To swing its load aboard, a truck crane is pushed round by hand. This is the lever, hinged on the mast's back; it hangs down when idle and is raised level for use.

- The hinge pin lies across the mast, 223 mm behind the crane's turning axis.
- The lever joins the pin's solid 20 mm end, which is cut at 45°, at a right angle.
- Friction in the crane's swivel is up to 145 Nm. The hand should need no more than 250 N, applied sideways.
- Hanging down, the lever must stay clear of the truck's bed, 950 mm below the hinge.
- A rubber grip for 20 mm bar, covering 76 mm, goes on the free end.
- Rain and road salt; 1,500 a year.

At 250 N the hand must be at least 145 / 0.25 = 580 mm from the turning axis. I make the lever 506 mm long. The middle of the grip is then 468 mm from the hinge and 691 mm from the axis, and the push drops to 210 N. The lever still hangs within its room.

A 20 × 4 tube in S355 suits both the grip and the pin's end. Bent by 250 N × 468 mm = 117 Nm, it sees 171 MPa.

It is sawn from stock, square at the grip and at 45° at the pin, where the two cuts meet in a mitre and are welded all round. Powder coating follows.

The model, in OpenSCAD:

```openscad
// Slewing handle, drawn grip end up; its centre line meets the hinge pin's at the origin.

$fn = 96;

HANDLE_D = 20;
SLEW_L = 506;
HANDLE_WALL = 4;

module tube(d, bore, length) {
    linear_extrude(height = length)
        difference() {
            circle(d = d);
            circle(d = bore);
        }
}

module handle() {
    translate([0, 0, -HANDLE_D])
        tube(HANDLE_D, HANDLE_D - 2 * HANDLE_WALL, SLEW_L + HANDLE_D);
}

// the lower end is cut off at 45 degrees
module below() {
    rotate([90, 0, 0])
        linear_extrude(height = 2 * HANDLE_D, center = true)
            polygon([
                [-2 * HANDLE_D, -2 * HANDLE_D],
                [2 * HANDLE_D, -2 * HANDLE_D],
                [2 * HANDLE_D, 2 * HANDLE_D]
            ]);
}

difference() {
    handle();
    below();
}
```
